- Datum: z 0 is the top of the wheel below; radii are from this wheel's own axis.
- It takes the drive from a 12-tooth steel pinion, module 0.3, 20°, shifted out by 0.45 module, 9.45 mm away, with teeth from z 0 to 2.2. Ratio 4.25; backlash 0.08 mm, three quarters of it cut here.
- It passes the torque to a steel pinion on its own axis, whose 13-tooth stub is 4.2 mm over the tips and 1.4 long, starting at z 4.75. The stub's teeth are module 0.3, 20°, shifted out by 0.33 module as cut.
- A fixed plastic hood stands inside it: 7.4 across, 0.45 off the axis, up to z 2.55. A 4.2 mm boss goes on up to z 4.7.
- From z 2.25 another pinion turns 6.27 mm from the axis. A wheel passes over at z 6.6.
- 18 N on the teeth at stall, greased; 100,000 a year.

The teeth must lie low, but the pinion that this wheel drives starts above a fixed hood. A flat wheel cannot join the two, so the part is a bell: a toothed rim at the bottom, a sleeve over the hood, and a web on top.

The rim has 51 teeth, is 15.63 mm across and 1.4 mm thick, and ends below the neighbouring pinion. Above it the sleeve narrows to 11 mm, which clears that pinion by 0.77 mm. Its 9 mm bore clears the offset hood by 0.35 mm and leaves a 1 mm wall.

The web is 1.4 mm thick, the full length of the stub. Its broached hole copies the stub's teeth with 0.02 mm of interference on their tips.

Brass turns and hollows easily from bar before the teeth are hobbed. At stall, 18 N gives about 800 MPa on the flanks by Hertz's formula, so they will yield slightly and bed in, which needs a test.

The model, in CadQuery:

```python
"""Wheel 2. A bell that covers the hood over the motor pinion. Here z 0 is the rim's underside, 0.4 above the top of the wheel below."""

import math
import cadquery as cq

LEAD_IN = 0.3
MESH_2 = (0.3, 12, 51, 0.45, 0.08)
MESH_3 = (0.3, 13, 50, 0.4, 0.06)
PRESSURE_ANGLE, PINION_SHARE = 20, 0.25  # the pinion's share of the backlash
TOPPING, ROOT_ROUND = 0.15, 0.3  # in modules: what a pinion's tips are shortened by, and the height of the round in a gap


def infeed(module, thinning):
    """In modules: how much deeper the gaps are cut to thin the teeth, which gives the mate's tips more room too."""
    return thinning / (2 * module * math.tan(math.radians(PRESSURE_ANGLE)))


def pinion_of(mesh):
    """Module, teeth, shift as cut, and tip diameter."""
    module, teeth, _, shift, backlash = mesh
    return module, teeth, round(shift - infeed(module, PINION_SHARE * backlash), 3), round(module * (teeth + 2 + 2 * shift - 2 * TOPPING), 2)


def wheel_of(mesh):
    module, _, teeth, shift, backlash = mesh
    return module, teeth, round(-shift - infeed(module, (1 - PINION_SHARE) * backlash), 3), round(module * (teeth + 2 - 2 * shift), 2)


WHEEL_2 = wheel_of(MESH_2)
PINION_2 = pinion_of(MESH_3)
STUB_PRESS = 0.02  # on the tips of a stub's teeth, whose flanks carry the torque; it closes the pinion's bore by less than 0.01
WHEEL_2_T = 1.4
BELL_H = 5.75
BELL_D = 11.0
BELL_BORE = 9.0
BELL_WEB = 1.4
STUB_2_D = 4.2
PILOT_2_D = 3.7


def flank(gear, tip=None):
    """Radius and half angle of a tooth's involute flank, from its foot to the tip diameter."""
    module, teeth, shift, tip_d = gear
    angle, pitch = math.radians(PRESSURE_ANGLE), module * teeth / 2
    base, top = pitch * math.cos(angle), (tip or tip_d) / 2
    foot = max(base, pitch - module * (1.25 - ROOT_ROUND - shift))
    at_base = (math.pi / 2 + 2 * shift * math.tan(angle)) / teeth + math.tan(angle) - angle
    points = []
    for share in (0, 0.2, 0.5, 1):
        radius = foot + (top - foot) * share
        roll = math.acos(base / radius)
        points.append((radius, math.degrees(at_base - math.tan(roll) + roll)))
    return points


def polar(radius, angle):
    return radius * math.cos(math.radians(angle)), radius * math.sin(math.radians(angle))


def toothed(gear, tip=None):
    """The outline of a spur gear with a tooth on +x."""
    module, teeth, shift, _ = gear
    root, side, step = module * (teeth / 2 - 1.25 + shift), flank(gear, tip), 360 / teeth
    (foot, wide), (top, narrow), heel = side[0], side[-1], root + ROOT_ROUND * module
    outline = cq.Workplane("XY").moveTo(*polar(heel, -wide))
    for k in range(teeth):
        mid = k * step
        outline = (
            outline.lineTo(*polar(foot, mid - wide))
            .spline([polar(radius, mid - half) for radius, half in side[1:]], includeCurrent=True)
            .threePointArc(polar(top, mid), polar(top, mid + narrow))
            .spline([polar(radius, mid + half) for radius, half in side[-2::-1]], includeCurrent=True)
            .lineTo(*polar(heel, mid + wide))
            .threePointArc(polar(root, mid + step / 2), polar(heel, mid + step - wide))
        )
    return outline.close()


def stub_hole(gear, stub_d, pilot_d, depth):
    """The broached hole that grips a pinion's stub."""
    pilot = cq.Workplane("XY").circle(pilot_d / 2).extrude(depth)
    return toothed(gear, stub_d - STUB_PRESS).extrude(depth).union(pilot)


drum = cq.Workplane("XY").circle(BELL_D / 2).extrude(BELL_H).faces(">Z").edges().chamfer(LEAD_IN)
bore = cq.Workplane("XY").circle(BELL_BORE / 2).extrude(BELL_H - BELL_WEB)

bell = (
    toothed(WHEEL_2)
    .extrude(WHEEL_2_T)
    .union(drum)
    .cut(bore)
    .cut(stub_hole(PINION_2, STUB_2_D, PILOT_2_D, BELL_H))
)

result = bell
```
